Each end of a sealed transformer tank needs a wall that also gives off heat from the oil behind it. We build 1,000 of these walls a year.

Datum: middle of the wall's inner face, at its bottom edge.

- Wall 502 wide and 834 high. Its inner face laps steel legs by 18 at the bottom and 12 at the top, oil-tight.
- Corner strips cover its outer face beyond 224 each side of the middle.
- Two 8 mm rods are welded across its outermost face, 5 from top and bottom.
- At least 1.5 m² of surface with oil behind it, cooled by still air.
- It may reach 165 outward.
- 30 kPa fault pressure plus 0.89 m of oil, without lasting set.
- Outdoors, painted.

A flat sheet of this size has 0.42 m², so the wall is folded into hollow fins open to the oil. Ten fins, 84 deep and 828 high, give 1.4 m² on their flanks, and the flats between them bring it to 1.7.

Depth is a matter of strength. The pressure at the bottom is 37.6 kPa, and a flank held at root and nose sees 0.0376 x 84² / (2 x 1.2²) = 92 MPa. The softest DC01 yields at about 140. Fins using the full 165 would see 355.

DC01 strip, 1.2 thick, takes the tight folds, and a fin line folds and seam-welds it without a tool for this wall. Fins are 9 wide, which leaves 6.6 for oil, and stand at a pitch of 47, with 38 of air between them. The last flank is at 216 from the middle, clear of the corner strips. A flat rim of 3 mm remains above and below the fins.

The part in CadQuery (millimetres):

```python
"""End wall."""

import cadquery as cq

TANK_Y = 251
WALL_H = 834
WALL_RIM = 3
FIN_PITCH, FIN_W, FIN_NOSE_R, FIN_END_R = 47, 9, 3.5, 3
END_FINS, END_FIN_DEPTH, END_WALL_T = 10, 84, 1.2


def fin(depth, inset):
    """One fin's outside, or its hollow if inset by the strip's thickness."""
    face = (
        cq.Workplane("XZ", origin=(0, 0, WALL_H / 2))
        .rect(FIN_W - 2 * inset, WALL_H - 2 * (WALL_RIM + inset))
        .extrude(-depth)
        .edges("|Y")
        .fillet(FIN_END_R - inset)
    )
    return (
        cq.Workplane("XY")
        .box(FIN_W - 2 * inset, depth - inset, WALL_H, centered=(True, False, False))
        .edges("|Z and >Y")
        .fillet(FIN_NOSE_R - inset)
        .intersect(face)
    )


length = 2 * TANK_Y
count = END_FINS
depth = END_FIN_DEPTH
thickness = END_WALL_T

# The fins' roots are folded square
outside, hollow = fin(depth, 0), fin(depth, thickness)
places = cq.Workplane("XY").rarray(FIN_PITCH, 1, count, 1)
wall = (
    cq.Workplane("XY")
    .box(length, thickness, WALL_H, centered=(True, False, False))
    .union(places.eachpoint(lambda loc: outside.val().moved(loc)))
    .cut(places.eachpoint(lambda loc: hollow.val().moved(loc)))
)

result = wall
```
